A 330 g folding tool should hang from a trouser pocket, tail up. Design the clip that does it.

It is fixed to the flat panel of a cover by two M2 screws, 4.8 mm apart along the handle, with round heads 4.0 across and 1.6 high. They go into a nut plate behind the panel and are driven from outside, with the clip in place.

Measure from the front screw, positive toward the tail. A pivot's head begins at +11.5. A thumb notch that must stay open begins at -47. A raised bead runs along one side, 4.9 mm from the screws' line. The clip may stand 8 mm above the panel.

It has to take a hem up to 2 mm thick and 25 mm deep, slide on with one hand, and not tear cloth. Expect sweat and rain, and thousands of pockets. 50,000 a year.

A strip folded back on itself gives a spring arm and a foot for the screws in one piece. I use 0.9 mm 420 stainless, 7.4 wide to stay clear of the bead. It is blanked, bent on a multi-slide, spring tempered to 48 HRC and blackened.

The fold lies at the tail end, 0.6 mm short of the pivot's head, so most of the tool's length sits in the pocket. Its inside radius is 1.4 mm, about 1.5 times the strip, and puts the arm 3.7 mm off the panel: room for a 2 mm hem. The arm then slopes down at 21° and touches the panel 33 mm ahead of the front screw, which leaves enough depth for the hem. Its tip flares up, with rounded corners, to lead the cloth in.

A window in the arm, 12.3 x 4.3 mm, lies over the screws, so heads and driver pass through it. The screw holes are 2.4 mm.

CAD program (CadQuery, mm):

```python
"""Clip. x runs toward the tail from the pivot at the handle's other end, so the front screw is at x = 78.5; z = 0 is the panel."""

from math import cos, radians, sin, tan
import cadquery as cq


def turned(point, angle, about=(0, 0)):
    x, y, a = point[0] - about[0], point[1] - about[1], radians(angle)
    return about[0] + x * cos(a) - y * sin(a), about[1] + x * sin(a) + y * cos(a)


CLIP_T = 0.9
CLIP_W = 7.4
CLIP_FROM = 75.5
CLIP_FOLD = 87.1
CLIP_R = 1.4
CLIP_KNEE = 56
CLIP_SLOPE = 21
CLIP_FLARE = 60
CLIP_TIP = 2.5
CLIP_BEND_R = 2
CLIP_CORNER = 1
CLIP_SCREWS = (78.5, 83.3)
CLIP_HOLE = 2.4
CLIP_WINDOW = (73.3, 85.6)
CLIP_WINDOW_W = 4.3


def clip_path():
    """The clip's middle line (x, z) from its fold to its tip, and the radius of its knee and foot."""
    top, r = 2 * CLIP_R + 1.5 * CLIP_T, CLIP_BEND_R + CLIP_T / 2
    low = CLIP_T / 2 + r - r * cos(radians(CLIP_FLARE / 2 - CLIP_SLOPE)) / cos(radians(CLIP_FLARE / 2))
    foot = (CLIP_KNEE - (top - low) / tan(radians(CLIP_SLOPE)), low)
    return [(CLIP_FOLD, top), (CLIP_KNEE, top), foot, turned((foot[0] - CLIP_TIP - r * tan(radians(CLIP_FLARE / 2)), low), CLIP_SLOPE - CLIP_FLARE, foot)], r


points, r = clip_path()
fold = (
    cq.Workplane("XZ")
    .moveTo(CLIP_FROM, CLIP_T / 2)
    .lineTo(CLIP_FOLD, CLIP_T / 2)
    .threePointArc((CLIP_FOLD + CLIP_R + CLIP_T / 2, CLIP_T + CLIP_R), points[0])
    .wire()
    .val()
)
arm = cq.Wire.makePolygon([cq.Vector(x, 0, z) for x, z in points]).fillet(r)
path = cq.Wire.assembleEdges(fold.Edges() + arm.Edges())

window = (
    cq.Workplane("XY", origin=(sum(CLIP_WINDOW) / 2, 0, CLIP_T + CLIP_R))
    .box(CLIP_WINDOW[1] - CLIP_WINDOW[0], CLIP_WINDOW_W, 3, centered=(True, True, False))
    .edges("|Z")
    .fillet(2)
)
screws = (
    cq.Workplane("XY")
    .pushPoints([(x, 0) for x in CLIP_SCREWS])
    .circle(CLIP_HOLE / 2)
    .extrude(CLIP_T + CLIP_R)
)

clip = (
    cq.Workplane("YZ", origin=(CLIP_FROM, 0, CLIP_T / 2))
    .rect(CLIP_W, CLIP_T)
    .sweep(path)
    .edges()
    .filter(lambda e: e.Length() < 1 and min(abs(e.Center().x - x) for x in (points[-1][0], CLIP_FROM)) < 0.01)
    .fillet(CLIP_CORNER)
    .cut(window)
    .cut(screws)
)

result = clip
```
